Below the screen of a telemedicine head, rubber keys come through the white front frame. We want a coloured field that marks them off, wipes clean and covers nothing else.

Seen from behind, origin at the screen's middle, y up. The frame is flat here, 356 mm wide, and its chin is an arc of 314 mm radius with its lowest point at y = −214. Its rim is rounded over the outermost 5.4 mm. The screen's opening ends at y = −114. Speaker slots fill 22 mm radius about (±70, −164), and a badge 62 × 50 mm sits at (0, −177).

The keys stand 2 mm out, through openings in the frame that are 0.3 mm larger all round. Each key is a band round two circles:
- (152, −141), (152, −149), radius 10
- (130, −140), (130, −157), radius 8.5
- (110, −140), (110, −157), radius 8.5
- (−101, −137), (−148, −137), radius 6
- (−118, −162) radius 15.5, (−144, −154) radius 7.5

250 a year.

Colour on one flat area calls for a film, not a second moulding. I use polycarbonate coloured right through, 0.8 mm thick, so wiping cannot rub the colour off. It is milled on a vacuum bed, which needs no die at 250 a year, and bonded to the frame. A laser would need no die either, but it browns the edges of polycarbonate this thick.

The keys stand 2 mm out of the frame and still rise 1.2 mm above the film. Each opening is 0.3 mm larger than its key all round, so a key does not bind on the edge. The frame's openings are the same size, and a film that lies 0.3 mm off would touch the keys. It is therefore bonded over a jig whose pegs fill the openings of frame and film, before the keys go in.

The outline follows the chin 7 mm inside the frame's edge, which keeps the film off the rounded rim, where it would lift. Its top lies at y = −124, 10 mm below the screen's opening.

Both key groups hang from one strip that ends at y = −146, above the badge. Round each speaker the film is cut back to a 28 mm radius, 6 mm clear of the slots. One piece thus covers both groups and keeps them in line.

The model, in build123d:

```python
"""Control panel, seen from behind: its face at z = 0.8 is bonded to the frame. Left and right keys are named as seen from the front."""

import math
from build123d import *

SIDES = (1, -1)


def polar(radius, angle):
    return radius * math.cos(math.radians(angle)), radius * math.sin(math.radians(angle))


HEAD_W, HEAD_TOP, HEAD_BOTTOM, HEAD_R, CHIN_R, CHIN_CORNER = 356, 142, -214, 22, 314, 20
SPEAKER_X = 70
SPEAKER_Y = -164
PANEL_T, PANEL_IN, PANEL_TOP, PANEL_BAND, PANEL_LOBE = 0.8, 7, -124, -146, 98
LEFT_KEYS = [[(152, -141, 10), (152, -149, 10)], [(130, -140, 8.5), (130, -157, 8.5)], [(110, -140, 8.5), (110, -157, 8.5)]]  # each key spans two circles
RIGHT_KEYS = [[(-101, -137, 6), (-148, -137, 6)], [(-118, -162, 15.5), (-144, -154, 7.5)]]
KEY_PLAY = 0.3


def prism(sketch, z, plane=Plane.XY, mode=Mode.ADD):
    """A sketch extruded between two heights above a plane."""
    extrude(plane.offset(min(z)) * sketch, abs(z[1] - z[0]), dir=plane.z_dir, mode=mode)


def pad(size, radius, at=(0, 0)):
    with BuildSketch(mode=Mode.PRIVATE) as sketch:
        with Locations(at):
            RectangleRounded(*size, radius) if radius else Rectangle(*size)
    return sketch.sketch


def link(a, b, grow=0):
    """The outline of a band round two circles (x, y, radius)."""
    ra, rb, way = a[2] + grow, b[2] + grow, Vector(b[:2]) - Vector(a[:2])
    heading, spread = math.degrees(math.atan2(way.Y, way.X)), math.degrees(math.acos((ra - rb) / way.length))
    on = lambda c, r, angle: Vector(c[:2]) + Vector(polar(r, heading + angle))
    with BuildSketch(mode=Mode.PRIVATE) as sketch:
        with BuildLine():
            ThreePointArc(on(a, ra, spread), on(a, ra, 180), on(a, ra, -spread))
            Line(on(a, ra, -spread), on(b, rb, -spread))
            ThreePointArc(on(b, rb, -spread), on(b, rb, 0), on(b, rb, spread))
            Line(on(b, rb, spread), on(a, ra, spread))
        make_face()
    return sketch.sketch


def face_outline(inset=0):
    """The screen's frame with its round chin."""
    with BuildSketch(mode=Mode.PRIVATE) as plan:
        x, top = HEAD_W / 2 - inset, HEAD_TOP - inset
        jaw = HEAD_BOTTOM + CHIN_R - math.sqrt((CHIN_R - inset) ** 2 - x**2)
        with BuildLine():
            Polyline((x, jaw), (x, top), (-x, top), (-x, jaw))
            ThreePointArc((-x, jaw), (0, HEAD_BOTTOM + inset), (x, jaw))
        make_face()
        for y, radius in ((HEAD_TOP, HEAD_R), (HEAD_BOTTOM, CHIN_CORNER)):
            fillet([plan.vertices().sort_by_distance((s * HEAD_W / 2, y))[0] for s in SIDES], radius - inset)
    return plan.sketch


SPEAKERS = [(s * SPEAKER_X, SPEAKER_Y) for s in SIDES]


def panel_flat():
    with BuildSketch(mode=Mode.PRIVATE) as flat:
        add(face_outline(PANEL_IN))
        add(pad((HEAD_W - 4 * PANEL_IN, 200), 8, (0, PANEL_TOP - 100)), mode=Mode.INTERSECT)
        add(pad((2 * SPEAKER_X, 100), 0, (0, PANEL_BAND - 50)), mode=Mode.SUBTRACT)
        for x, y in SPEAKERS:
            add(link((x, y, PANEL_LOBE - SPEAKER_X), (x, y - 60, PANEL_LOBE - SPEAKER_X)), mode=Mode.SUBTRACT)
        fillet(flat.vertices().group_by(Axis.Y)[0], 8)
        for key in LEFT_KEYS + RIGHT_KEYS:
            add(link(*key, KEY_PLAY), mode=Mode.SUBTRACT)
    return flat.sketch


with BuildPart() as panel:
    prism(panel_flat(), (0, PANEL_T))

result = panel.part
```
